- Sole of a 3.3 kg walking humanoid. Datum: the point on the plate's top straight below the ankle.
- Above it lies a flat bracket base, 30 mm wide and centred sideways on the datum, from 31 mm ahead to 58.5 mm behind, with M3 nuts 8 mm to either side, 17 mm ahead and 35 mm behind.
- The other ankle is 67 mm away, as the legs lean 1° inward, and has a mirrored sole. One foot must be able to turn 23° alone without touching the other. It turns about the hip's upright axis, 3.5 mm outward of the datum and 1 mm behind it.
- The weight, 32 N and double that on landing, may fall anywhere from 12 mm inward to 40 mm outward and from 40 mm ahead to 55 mm behind.
- Nothing may stand proud underneath; it walks on indoor carpet.
- 24 a year.

The weight's field calls for a broad sole, and the other foot limits it inward. The plate is 80 × 120 mm, with its middle 15 mm outward and 9 mm behind the ankle. Centred, two such plates would overlap by 13 mm; now 17 mm lie between them. The holes are set 15 mm inward of the plate's middle, under the nuts.

The corners are cut by 18 × 24 mm. At 23° a square rear corner would reach 53 mm inward of the hip's axis, and the other sole starts at 45.5 mm. The cut corner reaches 28.5 × cos 23° + 44.0 × sin 23° = 43.4 mm, or 43.3 mm with its rounding, which leaves 2.2 mm. With the plate's middle only 13.5 mm outward, the corner would reach 44.6 mm and the other sole would start at 44.0 mm, so the soles would touch: 0.6 mm would be missing.

Countersunk M3 screws keep the underside flush. Their sinks are 1.8 mm deep, so 2.5 mm sheet leaves 0.7 mm of straight hole where 2 mm would leave 0.2. Strength is ample: 65 N acting 25 mm outside the bracket gives 65 × 25 / (120 × 2.5² / 6) = 13 MPa.

The plate has no bends, so hard 6061-T6 can be used. It is laser cut, countersunk and left bare.

The model, in CadQuery:

```python
"""Left foot plate, from the middle of its underside: x outward, y rearward, z up. Turned half round, it is the right one."""

import cadquery as cq

heavy = 2.5
m3_hole = 3.2
sink_d = 6.8
foot_w, foot_l, foot_t, foot_cut = 80, 120, heavy, (18, 24)
foot_offset = (15, 9)  # the plate's middle from the ankle: outward, rearward
foot_screws = [(x, y) for x in (-8, 8) for y in (-26, 26)]


def both_sides(half):
    """The corners of an outline that is symmetric about x = 0."""
    return half + [(-px, py) for px, py in reversed(half)]


x, y = foot_w / 2, foot_l / 2
underside = cq.Plane(origin=(0, 0, 0), xDir=(1, 0, 0), normal=(0, 0, -1))
foot = (
    cq.Workplane("XY")
    .polyline(both_sides([(x - foot_cut[0], -y), (x, foot_cut[1] - y), (x, y - foot_cut[1]), (x - foot_cut[0], y)]))
    .close()
    .extrude(foot_t)
    .edges("|Z")
    .fillet(3)
    .copyWorkplane(cq.Workplane(underside))
    .pushPoints([(sx - foot_offset[0], sy) for sx, sy in foot_screws])
    .cskHole(m3_hole, sink_d, 90)  # ISO 10642 M3
)

result = foot
```
